Design the right side of a coil winder's cabinet; its neighbours are steel sheet. A 10 mm plate against its inner face carries the mechanism. Positions: (y from front, z from bench).

- Close the cabinet's profile: z 25 to 275, rear at y 300, front upright to z 81, then leaning back 14.5°.
- The plate begins at y 28; M6 threads at (140, 38), (210, 38), (55, 145), (148, 224).
- A 96 mm spindle flange seats on the plate itself at (95, 90). A 32 mm bush comes through at (218, 195).
- Wire mast outside: M6 at (252, 160) and (252, 222); wire pull 30 N at z 510, 39 mm out, up to 30° outward from vertical.
- Tape holder outside: M6 at (48, 44) and (14, 44).
- Four M8 motor screws, y 166 and 254, z 42 and 138, are tightened from outside and slide 10 mm in y.
- 500 a year; dusty bench.

The plate behind this wall does the accurate work, so the wall only has to close the box, hold the plate and leave its fits alone. A flat laser-cut blank of 2 mm DC01 does that. It is welded to the shell and powder coated.

The spindle flange must not sit on coated sheet, so its hole is 98 mm and leaves 1 mm all round. The bush's hole is 34 mm, so that only the plate locates it.

Mast and plate are screwed together through 6.6 mm holes, with the sheet clamped between them. The slanting wire pulls the mast's head with 15 N outward and 26 N down. That makes a couple of (15 × 319 + 26 × 39) / 62 = 94 N at its two screws, and the plate's threads take it.

The tape holder's front screw lies 14 mm ahead of the plate's edge. There the wall has an 8.75 mm hole for an M6 clinch nut.

The motor screws pass through slots of 19 × 9 mm, which give the 10 mm of belt adjustment and keep the screws within reach.

The model, in OpenSCAD:

```openscad
// Right wall, lying flat: x runs back from the cabinet's front, y up from the bench,
// and the inner face lies at z = 0.

$fn = 96;

CLEAR_M6 = 6.6;
CLEAR_M8 = 9;
CLINCH_M6 = 8.75;  // hole
CAB_D = 300;
CAB_H = 250;
CAB_T = 2;
FOOT_H = 25;
TOP_Z = FOOT_H + CAB_H;
KNEE_Z = 81;
SLOPE = 14.5;
BROW_Y = (TOP_Z - KNEE_Z) * tan(SLOPE);
WALL_HOLES = [[140, 38], [210, 38], [55, 145], [148, 224]];
SPINDLE = [95, 90];
FLANGE_D = 96;
MOTOR = SPINDLE + [121, 0];
MOTOR_PLATE_AT = [-6, 0];
MOTOR_POSTS = corners(88, 96, MOTOR_PLATE_AT);
MOTOR_SLOTS = [for (p = MOTOR_POSTS) MOTOR + p];
BELT_TAKE_UP = 10;  // the belt is tensioned in these, and locked from outside
TRAVERSE_Z = 195;
BAR = [218, TRAVERSE_Z];
LM20_D = 32;
MAST_Y = 252;
MAST_BOLTS = [160, 222];
TAPE_BAR_Z = 44;
BLOCK_BOLTS = [14, 48];

function corners(w, h, about = [0, 0]) =
    [for (j = [-1, 1], i = [-1, 1]) about + [i * w / 2, j * h / 2]];

module slots(length, width, spots) {
    for (p = spots)
        translate(p)
            hull()
                for (i = [-1, 1])
                    translate([i * (length - width) / 2, 0])
                        circle(d = width);
}

module pierce(spots, d) {
    for (p = spots)
        translate(p)
            circle(d = d);
}

// Only the knee and the brow are rounded; the other corners are cut square.
module wall_outline() {
    r = 2 * CAB_T;
    over = 2 * r;
    intersection() {
        translate([0, FOOT_H])
            square([CAB_D, CAB_H]);
        offset(r = r)
            offset(delta = -r)
                polygon([
                    [0, FOOT_H - over],
                    [CAB_D + over, FOOT_H - over],
                    [CAB_D + over, TOP_Z],
                    [BROW_Y, TOP_Z],
                    [0, KNEE_Z]
                ]);
    }
}

module wall() {
    linear_extrude(CAB_T)
        difference() {
            wall_outline();
            pierce([SPINDLE], FLANGE_D + 2);
            pierce([BAR], LM20_D + 2);
            pierce(WALL_HOLES, CLEAR_M6);
            pierce([for (z = MAST_BOLTS) [MAST_Y, z]], CLEAR_M6);
            pierce([[BLOCK_BOLTS[1], TAPE_BAR_Z]], CLEAR_M6);
            pierce([[BLOCK_BOLTS[0], TAPE_BAR_Z]], CLINCH_M6);
            slots(CLEAR_M8 + BELT_TAKE_UP, CLEAR_M8, MOTOR_SLOTS);
        }
}

wall();
```
